- Connects the mast bracket of a hanging keg gripper to the operator's control handle.
- Datum: the pivot bolt's axis; distances run along the arm.
- Bracket: two cheeks, 31 apart, with an M8 pivot bolt at 0 and an M6 lock screw at 32. The bracket's base lies 23 behind the pivot, and the arm must clear it at every angle setting.
- Control handle: its welded end fitting starts at 308 and closes the tube. As set, the arm slopes 6 degrees down toward it.
- Side handle: clamped round the arm at 238 by screws that leave 31 between them.
- A solid filler and shims support the arm where the bolts clamp it.
- Load: 200 N from the hand, in any direction, about 460 from the pivot.
- Wet hall. 20 a year.

A straight arm that is bent both ways and clamped between flat cheeks suits square tube: S235, 30 x 30 x 2, sawn to length, with both walls drilled in line.

The 30 mm fit between the cheeks, with room for shims, and between the side handle's screws. At the lock screw the hand's 200 N x 428 mm = 86 N m give 56 MPa sideways, across the screw's holes. The most is 68 MPa, in a corner of the tube, when the hand pulls aslant, about 38 degrees from sideways (second moments 22,900 mm4 sideways and 27,900 upright). That is under a third of the yield.

The lock screw takes 92 N m / 32 mm = 2.9 kN. On two 2 mm walls that is 120 MPa of bearing pressure, about half the yield, so a thinner wall would leave little in hand. The holes are fine clearances, 8.4 and 6.4, to keep play at the grip small.

The tube starts 16 behind the pivot. Its corners then sweep a radius of 22 and clear the base by 1. It ends at 308, for the cap.

Water runs in at the open end by the pivot. The arm drops 34 mm over its length and is 26 high inside, so without a drain the water could fill the end by the cap, and rust the 2 mm walls from inside. A 6 mm hole in the lower wall at 300 lets it out, but for a few drops. The hole's edge stays 5 from the cap's weld. An upright pull of 200 N x 160 mm = 32 N m gives 20 MPa across it, well under the 68 at the lock screw.

The model, in CadQuery:

```python
"""Handle arm."""

import cadquery as cq

LOCK_R = 32
ARM = 30
ARM_WALL = 2
ARM_CORNER = 3
ARM_START = -16
ARM_END = 308
DRAIN_D = 6
DRAIN_AT = 300  # its edge stays 5 from the cap's weld
M6_CLOSE = 6.4
M8_CLOSE = 8.4


def rounded_bar(width, height, corner):
    return (
        cq.Workplane("XY", origin=(0, 0, ARM_START))
        .rect(width, height)
        .extrude(ARM_END - ARM_START)
        .edges("|Z")
        .fillet(corner)
    )


part = rounded_bar(ARM, ARM, ARM_CORNER).cut(
    rounded_bar(ARM - 2 * ARM_WALL, ARM - 2 * ARM_WALL, ARM_CORNER - ARM_WALL)
)

across = cq.Workplane("YZ", origin=(-ARM / 2, 0, 0))
part = part.cut(across.circle(M8_CLOSE / 2).extrude(ARM))
part = part.cut(across.center(0, LOCK_R).circle(M6_CLOSE / 2).extrude(ARM))

# drain, in the lower wall only
drain = cq.Workplane("XZ", origin=(0, ARM / 2, DRAIN_AT)).circle(DRAIN_D / 2).extrude(ARM_WALL)
part = part.cut(drain)

result = part
```
